A kitchen tap stands on this ring, which hides a rough 35 mm deck hole and holds the seal against the deck.
- Datum: the deck surface, heights upward, in millimetres.
- The tap's body has an M40 x 1.5 male thread from 2.4 to 10.1 and a flat flange, 46 across, facing down at 12.5. A lip 35.5 across reaches down to 1.
- The EPDM seal is 3 thick, with a 49 bore, and wants about 20% squeeze.
- A nut under the deck pulls the body down; the ring passes that force to the deck.
- Cover the hole by at least 10 all round.
- Splashes and kitchen cleaners; antique ornament all round.
- 12,000 a year.

The ring is dry apart from splashes and carries ornament all round, so plated zinc suits it. It is die cast with four slides for the border, then bored and threaded.

At 59 across it covers the hole by 12. Its top meets the body's flange at 12.5, so the nut's force goes straight through the ring and the 5.1 long thread only holds it on. The recess underneath is 55 wide and 2.4 deep. A 3 mm seal therefore stands 0.6 proud, which gives the 20% squeeze when the ring meets the deck; cutting the seal slightly over 55 keeps it in place.

Eighteen leaves, with pearls and a banded bead above them, make the border. The wall leans inward as it rises, and the leaves lie on that slope.

The model, in CadQuery:

```python
"""Base ring."""

import math
import cadquery as cq

BASE_D, BASE_TOP, BEAD_R, BEAD_Z, BEAD_D = 59, 12.5, 25, 11, 4.4
BASE = [(BASE_D / 2, 0), (BASE_D / 2, 1), (26.6, 8.2), (26.1, 9.1), (BEAD_R + BEAD_D / 2, BEAD_Z, -BEAD_D / 2),
        (23.4, BASE_TOP, -BEAD_D / 2)]
LEAF_COUNT, LEAF_R, LEAF_Z, LEAF_SLOPE = 18, 28, 4.7, 20
LEAF_VEINS = [(1.2, -1.5), (1.5, -0.1), (1.1, 1.1)]
PEARL_R, PEARL_Z, PEARL_ANGLES = 25.7, 8.1, (7, 13)
RECESS_D, RECESS_DEEP, BASE_THREAD_TOP = 55, 2.4, 7.5
FOOT_THREAD = 40

ORIGIN, X_AXIS, Z_AXIS = (0, 0, 0), (1, 0, 0), (0, 0, 1)


def section(points):
    """The closed profile through points, in the XZ plane."""
    sketch = cq.Workplane("XZ").moveTo(*points[0])
    for x, z, *radius in points[1:]:
        sketch = sketch.radiusArc((x, z), radius[0]) if radius else sketch.lineTo(x, z)
    return sketch.close()


def diamond(length, width, depth):
    """A pyramid that cuts a diamond-shaped pit."""
    # the pit is 1.2 * length by 1.2 * width at z = 0; the pyramid goes on above it
    x, y, z = 0.72 * width, 0.72 * length, 0.2 * depth
    mouth = [(x, 0, z), (0, y, z), (-x, 0, z), (0, -y, z)]
    outlines = [mouth] + [[a, b, (0, 0, -depth)] for a, b in zip(mouth, mouth[1:] + mouth[:1])]
    faces = [cq.Face.makeFromWires(cq.Wire.makePolygon([cq.Vector(*p) for p in outline], close=True))
             for outline in outlines]
    return cq.Workplane(obj=cq.Solid.makeSolid(cq.Shell.makeShell(faces)))


def leaf_outline(z, size):
    """The outline of a leaf at height z."""
    return (
        cq.Workplane("XY", origin=(0, 0, z))
        .moveTo(-4.4 * size, 0)
        .threePointArc((0, -3.9 * size), (4.4 * size, 0))
        .radiusArc((0, 4.6 * size), -7 * size)
        .radiusArc((-4.4 * size, 0), -7 * size)
        .close()
        .val()
    )


def base_leaf():
    """A leaf of the base's border, with pits between its veins."""
    vein = diamond(2.4, 1.2, 0.45)
    leaf = cq.Workplane(obj=cq.Solid.makeLoft([leaf_outline(-0.6, 1), leaf_outline(0.7, 0.68)]))
    for side in (1, -1):
        for x, y in LEAF_VEINS:
            leaf = leaf.cut(vein.rotate(ORIGIN, Z_AXIS, -side * 60).translate((side * x, y, 0.7)))
    return leaf


def make_base_ring(bore=((FOOT_THREAD / 2, BASE_THREAD_TOP), (FOOT_THREAD / 2, RECESS_DEEP))):
    # a leaf, two pearls and a band across the bead
    slope = math.radians(LEAF_SLOPE)
    wall = cq.Plane(origin=(LEAF_R, 0, LEAF_Z), xDir=(0, 1, 0), normal=(math.cos(slope), 0, math.sin(slope)))
    motif = cq.Workplane(obj=base_leaf().val().moved(cq.Location(wall)))
    band = (
        cq.Workplane("XZ")
        .moveTo(BEAD_D / 2 - 0.4, 0)
        .circle(0.9)
        .revolve(160, (0, 0, 0), (0, 1, 0))
        .rotate(ORIGIN, Z_AXIS, -75)
        .rotate(ORIGIN, X_AXIS, 90)
        .translate((BEAD_R, 0, BEAD_Z))
    )
    motif = motif.union(band)
    for angle in PEARL_ANGLES:
        pearl = cq.Workplane("XY").sphere(1.3).translate((PEARL_R, 0, PEARL_Z))
        motif = motif.union(pearl.rotate(ORIGIN, Z_AXIS, angle))

    ring = section([(RECESS_D / 2, 0), *BASE, (21.6, BASE_TOP), (21.3, BASE_THREAD_TOP + 0.5), (20.8, BASE_THREAD_TOP, 0.5), *bore,
                    (RECESS_D / 2 - 0.5, RECESS_DEEP), (RECESS_D / 2, RECESS_DEEP - 0.5, 0.5)]).revolve(360, (0, 0, 0), (0, 1, 0))
    for i in range(LEAF_COUNT):
        ring = ring.union(motif.rotate(ORIGIN, Z_AXIS, 5 + i * 360 / LEAF_COUNT))
    return ring


result = make_base_ring()
```
